- The ground contact for one leg of a wearable seat.
- Datum: the leg's axis at floor level, leg upright; y rearward.
- It fits a hard spigot whose root is at z = 22 and tip at z = 10. The spigot is 20 mm across with a 0.6 mm barb near its tip, and has a key at the rear, 4 mm wide, 1.5 proud and 6 long.
- A steel washer, 18 × 1.6 mm, lies under the spigot's tip.
- A collar of 35 mm turns just above z = 22 and must stay free.
- Seated, the leg's top leans forward, 16 to 24° off the load's line, with 736 N through the foot, or twice that in a drop. In walking it touches lightly, near upright.
- It must grip wet floors and soil, and let water out of the hollow leg.
- Worn feet get replaced. 40,000 a year, plus spares.

The heavy load comes only when the leg leans, so the sole is shaped for that. From 2 mm ahead of the axis the toe is cut at 20°, the middle of the leaning range, with a rounded change of slope so the leg rolls onto it. The toe has roughly 300 mm² before grooves, and its two grooves take about 70: 736 / 230 = 3.2 MPa, or 6.4 MPa in a drop. The rear edge has a bevel 5 mm high.

I use natural rubber for grip and tear strength, pressed in a mould. The foot is 30 mm across, smaller than the collar above it, with about 5 mm of rubber round the spigot.

The socket is 0.6 mm smaller than the spigot and follows its barb and key. The foot stretches on, stays on and can't turn, and a worn one pulls off. The washer has its own room under the spigot, to keep the tip from cutting through.

Three grooves cross the sole, and a 4 mm hole drains the leg.

CAD program (build123d, mm):

```python
"""Foot. Its sole lies on z = 0, and stands on its toe when the wearer sits. A washer inside keeps the spigot from cutting through."""

from math import radians, tan
from build123d import *

SOLE_Z = -394
LOAD_LEAN = (16, 24)  # least and greatest angle between the tube and the line from foot to pad, which is plumb when seated
DRAFT = 0.5
PLAY = 0.3  # here the rubber's grip: the socket's radius is so much smaller than the spigot's
LEAD_IN = 0.5
COLLAR_END = -372
DRAIN_D = 4
SPIGOT_D = 20
SPIGOT_L = 12
SPIGOT_BARB = (0.6, 4)
SPIGOT_KEY = (4, 1.5, 6)
FOOT_D, FOOT_ROUND, FOOT_BEVEL = 30, 1.5, (11, 5)
FOOT_TOE, FOOT_ROCKER = -2, 10  # ahead of this the sole is cut to the seated leg's lean
FOOT_WASHER = (6.4, 18, 1.6)  # ISO 7093 M6
TREAD_Y, TREAD = (-10.5, -6, 7), (1.4, 1.2)


def slope(angle):
    return tan(radians(angle))


UP = (Align.CENTER, Align.CENTER, Align.MIN)
SEATED_LEAN = sum(LOAD_LEAN) / 2


def taper_pin(d, length, draft=DRAFT, mode=Mode.ADD):
    """A boss or cored hole along z, d across at z = 0, that narrows by its draft."""
    return Cone(d / 2, d / 2 - length * slope(draft), length, align=UP, mode=mode)


def outline(plane, *corners):
    """A polygon on a plane."""
    with BuildSketch(plane) as sketch:
        with BuildLine():
            Polyline(*corners, close=True)
        make_face()
    return sketch.sketch


def spigot(grip=0, beyond=0):
    """The barbed and keyed spigot that hangs from z = 0; or, so much thinner and longer, the foot's hole for it."""
    r, (rise, long) = SPIGOT_D / 2 - grip, SPIGOT_BARB
    side = [(r, 0), (r, long + rise / 2 - SPIGOT_L), (r + rise, long - SPIGOT_L), (r - LEAD_IN, -SPIGOT_L)]
    if beyond:
        side.append((r - LEAD_IN, -SPIGOT_L - beyond))
    with BuildPart() as part:
        revolve(outline(Plane.XZ, (0, 0), *side, (0, side[-1][1])), Axis.Z)
        wide, proud, deep = SPIGOT_KEY
        extrude(outline(Plane.YZ, (0, 0), (r + proud, 0), (r + proud, proud - deep), (r - LEAD_IN, -deep - LEAD_IN), (0, -deep)), amount=(wide - grip) / 2, both=True)
    return part.part


high, r = COLLAR_END - SOLE_Z, FOOT_D / 2
sole = [(-r, (FOOT_TOE + r) * slope(SEATED_LEAN)), (FOOT_TOE, 0), (r - FOOT_BEVEL[0], 0), (r, FOOT_BEVEL[1])]
with BuildPart() as foot:
    with Locations(Pos(0, 0, high) * Rot(180, 0, 0)):
        taper_pin(FOOT_D, high + 1)
    with BuildSketch(Plane.YZ) as floor:
        add(outline(Plane.XY, *sole, (r, -r), (-r, -r)))
        fillet(floor.vertices().filter_by_position(Axis.X, 1 - r, r - 1), FOOT_ROCKER)
    extrude(amount=FOOT_D, both=True, mode=Mode.SUBTRACT)
    fillet(foot.faces().filter_by(GeomType.CONE).edges().filter_by(lambda e: e.bounding_box().max.Z < high / 2), FOOT_ROUND)
    with Locations((0, 0, high)):
        add(spigot(PLAY, FOOT_WASHER[2]), mode=Mode.SUBTRACT)
    taper_pin(DRAIN_D, high, mode=Mode.SUBTRACT)
    with BuildPart(mode=Mode.SUBTRACT):  # grooves across the sole
        extrude(outline(Plane.YZ, *[(y, z + TREAD[1]) for y, z in sole], (r, 0), (-r, 0)), amount=FOOT_D, both=True)
        with BuildSketch():
            with Locations([(0, y) for y in TREAD_Y]):
                Rectangle(2 * FOOT_D, TREAD[0])
        extrude(amount=high, mode=Mode.INTERSECT)

result = foot.part
```
